- Job: the plate that covers a 50 x 336 mm slit between two vacuum chambers. The smooth seat around it is 70 x 400.
- Datum: slit centre, gate shut.
- To open, the gate drops 56.5 mm and must leave the slit free, so, with tilt and play, nothing may stand more than 30.5 mm above the centre.
- A rubber seal, 4 mm wide and 3 deep at its root, is bonded into the front. Its crown runs on 55.4 x 359.4 mm. Metal beside it must meet the seat and limit the squeeze.
- Behind is a steel tongue with a shim, 216 mm long, from 30 below to 6 above the centre. The shim's face lies 23 mm behind the gate's contact plane.
- The tongue has 6.6 mm screw holes 5 mm below the centre, at 0 and ±80 mm, and 6 mm dowels at ±100 that stand out 7 mm. The screws are bored through, and the shim is slit from each dowel to its near end, so that blind holes in the gate are vented.
- Up to 3.3 kN presses the gate against the tongue. It reaches 150 °C at 1e-6 Pa.
- The customer exchanges it from behind, inside the chamber. 300 a year.

Outline first: 60 x 364 mm carries the seal line, stays on the seat and puts the top edge 30 mm above centre, inside the 30.5 mm limit. The 23 mm thickness follows from the tongue's position.

I mill it from 6061 plate. The ends overhang the tongue by 74 mm. With 3.3 kN spread along the gate, that is 9 N/mm, and they bend only about 0.01 mm.

The seal groove is 4 x 3 mm with corners of 14 mm radius on its middle line, so a cutter runs round without stopping. Outside it a 0.8 mm rim remains, which meets the seat and stops the squeeze.

Three M6 threads take screws from behind. They are blind, with 6.5 mm of metal left in front, because a through hole would leak from one chamber to the other. The dowels sit in slots 9 mm long and 6.04 wide. These hold the gate level but let it grow: 100 mm heated by 130 K lengthens about 0.3 mm.

CAD program (FreeCAD, mm):

```python
"""Gate.

Origin: slit centre in the contact plane, gate shut. X points up, Y along the slit, Z to the rear.
GATE_X and GATE_BOLT_X count upward from a level 130 below the slit centre.
"""

import FreeCAD as App
import Part
from FreeCAD import Vector

FIT = 0.04
PITCH = {2: 0.4, 3: 0.5, 4: 0.7, 5: 0.8, 6: 1, 8: 1.25}
CORE = {2: 1.6, 3: 2.5, 4: 3.3, 5: 4.2, 6: 5, 8: 6.8}
GATE_X, GATE_L, GATE_W, GATE_T, GATE_CORNER = 100, 364, 60, 23, 4
GATE_LIP, GATE_GROOVE_W, GATE_GROOVE_H, BEAD_CORNER = 0.8, 4, 3, 14
GATE_SEAL = (GATE_W - 2 * GATE_LIP - GATE_GROOVE_W, GATE_L - 2 * GATE_LIP - GATE_GROOVE_W, BEAD_CORNER)  # middle line of the groove
GATE_BOLT_X = 125
GATE_BOLT_Y = (-80, 0, 80)
GATE_TAP = 14
GATE_DOWEL_Y = (-100, 100)
GATE_DOWEL_D = 6
GATE_SLOT_L = 9
GATE_SLOT_H = 8


def drilled(d, depth, top):
    return Part.makeCylinder(d / 2, depth, top, Vector(0, 0, -1))


def tapped(m, depth, top):
    return drilled(m, depth, top).fuse(drilled(CORE[m], depth + 2.5 * PITCH[m], top))


def upright_edges(shape):
    return [e for e in shape.Edges if e.BoundBox.XLength < 0.001 and e.BoundBox.YLength < 0.001]


def centred_box(x, y, z):
    return Part.makeBox(x, y, z, Vector(-x / 2, -y / 2, 0))


def rounded_box(x, y, z, r):
    box = centred_box(x, y, z)
    return box.makeFillet(r, upright_edges(box))


def make_frame(line, width, height):
    """A band of one width along a rounded rectangle."""
    a, b, r = line
    outer = rounded_box(a + width, b + width, height, r + width / 2)
    inner = rounded_box(a - width, b - width, height, r - width / 2)
    return outer.cut(inner)


def slot(length, width, depth, top):
    """A slot along Y, cut down from the centre of its top."""
    r = width / 2
    h = length / 2 - r
    a, b = top + Vector(r, -h, 0), top + Vector(r, h, 0)
    c, d = top + Vector(-r, h, 0), top + Vector(-r, -h, 0)
    wire = Part.Wire([
        Part.LineSegment(a, b).toShape(),
        Part.Arc(b, top + Vector(0, h + r, 0), c).toShape(),
        Part.LineSegment(c, d).toShape(),
        Part.Arc(d, top + Vector(0, -h - r, 0), a).toShape(),
    ])
    return Part.Face(wire).extrude(Vector(0, 0, -depth))


gate = centred_box(GATE_W, GATE_L, GATE_T)
gate = gate.makeChamfer(GATE_CORNER, upright_edges(gate))
gate = gate.cut(make_frame(GATE_SEAL, GATE_GROOVE_W, GATE_GROOVE_H))
row = Vector(GATE_BOLT_X - GATE_X - GATE_W / 2, 0, GATE_T)
for y in GATE_BOLT_Y:
    gate = gate.cut(tapped(6, GATE_TAP, row + Vector(0, y, 0)))
for y in GATE_DOWEL_Y:
    gate = gate.cut(slot(GATE_SLOT_L, GATE_DOWEL_D + FIT, GATE_SLOT_H, row + Vector(0, y, 0)))

result = gate.removeSplitter()
Part.show(result)
```
